Across the middle of the enclosure we need a partition that carries two fans and makes the air go through them. With x from the box's middle, y from its front and z from its underside:

- The box inside is 434 wide, from z 1 to z 87.
- Fans: 70 x 70 x 25, bore 67, holes 61.5 square, centred on x −30 and 120, z 44. Their rear faces are at y 250. 4.8 mm screws enter from behind.
- Cables pass at z 44 in grommets: 25 mm holes at x −195 and 45, a 12 mm hole at x 185.
- The floor has M3 studs at x −90 and 170, y 242. Each side wall has a countersunk M3 hole at y 259, z 21.

It goes in from above with the fans already on it. The fans build up 80 Pa at most. Yearly need: 4,000.

The load is small: 80 Pa on 434 x 86 mm is 3 N, plus the fans' own weight. What matters is closing the section and holding its shape. One 1 mm galvanised sheet with a flange on all four edges does both, punched on the turret and bent on the brake.

The floor flange runs forward under the fans and drops over the two studs. The side flanges run back along the walls and have tapped collars at y 259, so the screws go in from outside. The roof flange also turns back. Only small reliefs stay open at the corners.

The fan openings match the 67 mm bore, so the sheet does not narrow the flow. The fans' screw holes are 5.2 mm for the 4.8 mm screws. The grommet holes lie in the flat sheet between and beside the fans.

The part in CadQuery (millimetres):

```python
"""Fan wall. It shuts the chassis round the two fans"""

import cadquery as cq

WIDTH, HEIGHT = 436, 88
T = 1
INNER, ROOF = WIDTH / 2 - T, HEIGHT - T
COLLAR = 1
M3_CLEAR = 3.6
CABLE_HOLE = 12
FAN_WALL_Y, FAN_WALL_SCREW = 250, (259, 21)
FAN_HOLES = 61.5
FAN_BORE = 67
FANS, GROMMETS, GROMMET, LAMP_GROMMET_X = (-30, 120), (-195, 45), 25, 185
STUDS = [(-90, FAN_WALL_Y - 8), (170, FAN_WALL_Y - 8)]


def holes(plane, origin, places, d, deep=6):
    """Cutters for round holes, centred on the plane."""
    return cq.Workplane(plane, origin=origin).pushPoints(places).circle(d / 2).extrude(deep / 2, both=True)


FAN_SCREWS = [(x + u * FAN_HOLES / 2, HEIGHT / 2 + v * FAN_HOLES / 2) for x in FANS for u in (-1, 1) for v in (-1, 1)]

y = FAN_WALL_Y + T / 2
front, back = FAN_WALL_Y, FAN_WALL_Y + T

# Wall with the floor and roof flanges
wall = (
    cq.Workplane("YZ", origin=(-INNER + 3, 0, 0))
    .moveTo(y - 15, T)
    .hLineTo(back - 2 * T)
    .tangentArcPoint((2 * T, 2 * T))
    .vLineTo(ROOF - 2 * T)
    .tangentArcPoint((T, T))
    .hLineTo(y + 9)
    .vLineTo(ROOF)
    .hLineTo(front + 2 * T)
    .tangentArcPoint((-2 * T, -2 * T))
    .vLineTo(3 * T)
    .tangentArcPoint((-T, -T))
    .hLineTo(y - 15)
    .close()
    .extrude(2 * (INNER - 3))
)

# Wall with the side flanges
sides = (
    cq.Workplane("XY", origin=(0, 0, 4))
    .moveTo(-INNER, y + 16)
    .vLineTo(front + 2 * T)
    .tangentArcPoint((2 * T, -2 * T))
    .hLineTo(INNER - 2 * T)
    .tangentArcPoint((2 * T, 2 * T))
    .vLineTo(y + 16)
    .hLineTo(INNER - T)
    .vLineTo(back + T)
    .tangentArcPoint((-T, -T))
    .hLineTo(-INNER + 2 * T)
    .tangentArcPoint((-T, T))
    .vLineTo(y + 16)
    .close()
    .extrude(ROOF - 3 - 4)
)

wall = (
    wall.union(sides)
    .cut(holes("XZ", (0, y, 0), [(x, HEIGHT / 2) for x in FANS], FAN_BORE))
    .cut(holes("XZ", (0, y, 0), [(x, HEIGHT / 2) for x in GROMMETS], GROMMET))
    .cut(holes("XZ", (0, y, 0), [(LAMP_GROMMET_X, HEIGHT / 2)], CABLE_HOLE))
    .cut(holes("XZ", (0, y, 0), FAN_SCREWS, 5.2))
    .cut(holes("XY", (0, 0, T), STUDS, M3_CLEAR))
)

# Extruded and tapped holes
for s in (-1, 1):
    origin = (s * (INNER - T), 0, 0)
    collar = cq.Workplane("YZ", origin=origin).pushPoints([FAN_WALL_SCREW]).circle((3 + T) / 2).extrude(-s * COLLAR)
    wall = wall.union(collar).cut(holes("YZ", origin, [FAN_WALL_SCREW], 3))

result = wall
```
